- Holds a charging contact at the mower's front left corner and closes the gap under the roof there.
- Datum: machine's middle on the lawn; x to the left, y rearward, z up, in mm.
- The contact is a U-shaped brass strip, 9 to 10 wide, at z 233.3 to 234.8. Its outer edges, x 147 and y -289, must stay bare for the station's springs.
- Its tail must also stay bare round (107.5, -219.5), where a cable eye 5.7 wide is bolted on.
- Two roof bosses for 2.9 screws end at z 234.8, at (126, -219) and (99, -268); the strip has a hole at the first.
- The roof's underside is at z 242.6 over (107, -283) and z 241.1 over (144, -215).
- The band under the roof is cut away for the fin above z 230.5 and ahead of y -213. The mower's face has a slot for it from x 94 to the face's edge at x 109, z 230.5 to 235.1.
- Docking may push with 48 N.
- 5 A, rain, sun.
- 40,000 a year.

The strip has to stay put under 48 N while its edge lies bare. So the ASA is moulded round it: no loose clip, and hardly any play sideways.

The fin is a plate 4 mm thick. The brass lies in its upper face, with 2.5 mm of plastic below. Outside, the plate ends 3 mm short of the strip's edges, which is all that the station's springs touch. Inside, it is cut off at a slant, about 4 mm clear of the cable eye.

A wall runs across the plate from front to side and rises to 0.3 mm under the roof. It closes the gap and also grips the strip's rear corner from above.

The wall and the screw hold the strip down only at the rear, and ASA doesn't bond to brass. With friction of 0.2 the 48 N can lift the front with 10 N, but 6 N there would already bend the free 60 mm of brass up by 1.5 mm, out of its seat. So two lips 1.5 mm thick lap 3 mm over the strip's inner edge, one 15 mm long at the front and one 30 mm long at the outer side. If the 10 N pull at the strip's front edge, 10 mm from its inner one, they pry at the front lip's rim with 10 x 10 / 3 = 33 N. That bends the lip with about 18 MPa, less than half of ASA's yield stress. The lips stop about 4 mm short of the wall and leave the corner open, so that no rain stands between them and the wall.

One screw passes through plastic and brass and clamps the strip directly on the roof's boss, so the push doesn't rest on the moulding alone. The second screw keeps the fin from turning.

The part in build123d (millimetres):

```python
"""Left fin. Moulded round the charging contact; its wall closes the gap up to the roof."""

import functools
import math
from build123d import *

ROOF_WALL = 2.8
GAP = 0.3
SCREWS = {2.9: (3.3, 2.1, 6.5), 3.5: (4, 2.55, 7.5), 4.2: (4.7, 3.05, 9)}  # thread-forming screw: clearance, pilot at its end, boss
ROOF_Y, ROOF_Z, ROOF_R = 300, 294, 3670  # crest and radius of the top
CREASE, BEVEL = ((-290, 100), (250, 59)), ((-210, 0.28), (260, 0.12))  # y and half width; y and slope
CONTACT = [(112, -289), (147, -289), (147, -215), (103, -215), (103, -224), (137, -224), (137, -279), (112, -279)]
CONTACT_Z, CONTACT_T, FIN_Z = 233.3, 1.5, 230.8
FIN_SCREWS, TERMINAL = [(126, -219), (99, -268)], (107.5, -219.5)


def between(table, at):
    """The straight line through two (at, value) pairs."""
    (a, u), (b, v) = table
    return u + (v - u) * (at - a) / (b - a)


def grown(points, by):
    """The outline, counter-clockwise, moved outward."""
    area = sum(a[0] * b[1] - a[1] * b[0] for a, b in zip(points, [*points[1:], points[0]]))
    points = [Vector(*p) for p in (points if area > 0 else points[::-1])]
    out = []
    for k, p in enumerate(points):
        a, b = ((q - r).normalized().cross(Vector(0, 0, 1)) for q, r in ((p, points[k - 1]), (points[(k + 1) % len(points)], p)))
        out.append(tuple(p + (a + b) * (by / (1 + a.dot(b))))[:2])
    return out


def prism(points, z0, z1, r=0, draft=1.0, grow=0.0):
    """The outline at z0 with corners of radius r, drawn to z1; it narrows on the way by the draft, or widens if that is negative."""
    if draft < 0:
        return prism(points, z1, z0, r, -draft, grow + abs(z1 - z0) * math.tan(math.radians(-draft)))
    with BuildPart() as part:
        with BuildSketch() as sketch:
            Polygon(*grown(points, grow), align=None)
            if r:
                fillet(sketch.vertices(), r + grow)
        extrude(amount=abs(z1 - z0), taper=draft)
    return Pos(0, 0, z0) * (part.solid() if z1 > z0 else part.solid().mirror(Plane.XY))


def peg(x, y, root, tip, d, draft=0.7):
    """A boss or a core pin along z: d across at its tip, wider toward its root."""
    frame = Plane((x, y, root), z_dir=(0, 0, tip - root))
    if not draft:
        return Solid.make_cylinder(d / 2, abs(tip - root), frame)
    return Solid.make_cone(d / 2 + abs(tip - root) * math.tan(math.radians(draft)), d / 2, abs(tip - root), frame)


def clear(x, y, z0, z1, screw):
    return peg(x, y, z0, z1, SCREWS[screw][0], 0.6 if abs(z1 - z0) > 5 else 0)


def rib(a, b, root, tip, t=1.8, draft=0.6):
    """A rib from a to b, t thick at its tip."""
    side = (Vector(*b) - Vector(*a)).normalized().cross(Vector(0, 0, t / 2))
    return prism([tuple(Vector(*p) + side * s)[:2] for p, s in ((a, 1), (b, 1), (b, -1), (a, -1))], tip, root, draft=-draft)


def cut(*tools):
    add(list(tools), mode=Mode.SUBTRACT)


def common(a, b):
    """What two shapes share, as a list of solids."""
    return list(ShapeList(a.intersect(b)).solids())


def roof_z(x, y):
    return ROOF_Z - (y - ROOF_Y) ** 2 / (2 * ROOF_R) - max(abs(x) - between(CREASE, y), 0) * between(BEVEL, y)


@functools.cache
def roof(depth):
    """All that lies more than depth under the top's left slope, the only part of it over the fin's wall."""
    front, back, wide = -350, 360, 130
    rails = []
    for out in (wide, 0):
        a, m, b = (Vector((x := between(CREASE, y) + out), y, roof_z(x, y) - depth) for y in (front, (front + back) / 2, back))
        bulge = m - (a + b) / 2
        rails.append([a + (b - a) * (k / 4) + bulge * (k * (4 - k) / 3) for k in range(5)])
    return Solid.extrude(Face.make_bezier_surface(rails), Vector(0, 0, -100))


def make_charging_contact():
    """Its tail stands free of the fin, under the cover; there the lead's ring is bolted on, metal to metal."""
    with BuildPart() as part:
        with BuildSketch() as sketch:
            Polygon(*CONTACT, align=None)
            fillet(sketch.vertices().sort_by_distance((*CONTACT[1], 0))[0], 4)
            fillet([v for v in sketch.vertices() if min(math.dist((v.X, v.Y), p) for p in CONTACT) < 0.01], 1)
            with Locations(FIN_SCREWS[0], TERMINAL):
                Circle(SCREWS[2.9][0] / 2, mode=Mode.SUBTRACT)
        extrude(amount=CONTACT_T)
    return part.part


CONTACT_AT = [Pos(0, 0, CONTACT_Z), Pos(0, 0, CONTACT_Z + CONTACT_T) * Rot(0, 180, 0)]

with BuildPart() as part:
    add(prism([(95, -291), (112, -291), (115, -286), (144, -286), (144, -213.5), (118, -213.5), (93, -262)], CONTACT_Z + CONTACT_T, FIN_Z, 1.5))
    add(common(roof(ROOF_WALL + GAP), rib((107, -283), (144, -215), CONTACT_Z + CONTACT_T, 244, 2.2, 1)))
    # Two lips lap 3 over the strip's inner edge and hold its front down; rain runs out past their ends
    add([rib(a, b, CONTACT_Z + CONTACT_T, CONTACT_Z + CONTACT_T + 1.5, 5) for a, b in (((116, -279.5), (131, -279.5)), ((137.5, -273), (137.5, -243)))])
    cut(CONTACT_AT[0] * make_charging_contact())
    cut(*[clear(x, y, FIN_Z, FIN_Z + 4, 2.9) for x, y in FIN_SCREWS])

result = part.part
```
